In each finger of a prosthetic hand a torsion spring sits round the middle joint's pin, and without support its coils wander off the axis. Please design what keeps them centred. The pin is 2.5 mm and stands still or turns slowly. The coils are 5.8 mm inside and tighten to about 5.7 mm as the finger closes; they must never bind. On both sides the ends of plastic bushes limit the room: they are 5.4 mm apart. The spring's torque is carried elsewhere, so only light side forces arrive here. No grease, some sweat. It's slid into the coil before the pin goes in. Four per hand, 800 a year.

The part only has to fill the space between pin and coils without gripping either. A plain tube does that. Its outside is 5.0 mm, so even the tightened coils keep about 0.35 mm all round and can wind freely, yet can't move far off the axis.

The bore is 2.6 mm, loose on the 2.5 mm pin, so the pin slides through when the joint is put together. At 5.2 mm long it has 0.2 mm of play between the bushes and doesn't clamp the joint.

Acetal slides dry on steel, ignores sweat and weighs next to nothing. The tube is turned from rod and parted off, which holds these small clearances without a mould.

CAD program (CadQuery, mm):

```python
"""Spring arbor. Loose on the middle pin, it keeps the spring's coils on the joint's axis."""

import cadquery as cq

JOINT_D = 2.5
SPRING_SLOT = 5.5
ARBOR_D = 5
ARBOR_LENGTH = SPRING_SLOT - 0.3

bore_d = JOINT_D + 0.1
outer_d = ARBOR_D
length = ARBOR_LENGTH

result = cq.Workplane("XY").circle(outer_d / 2).circle(bore_d / 2).extrude(length)
```
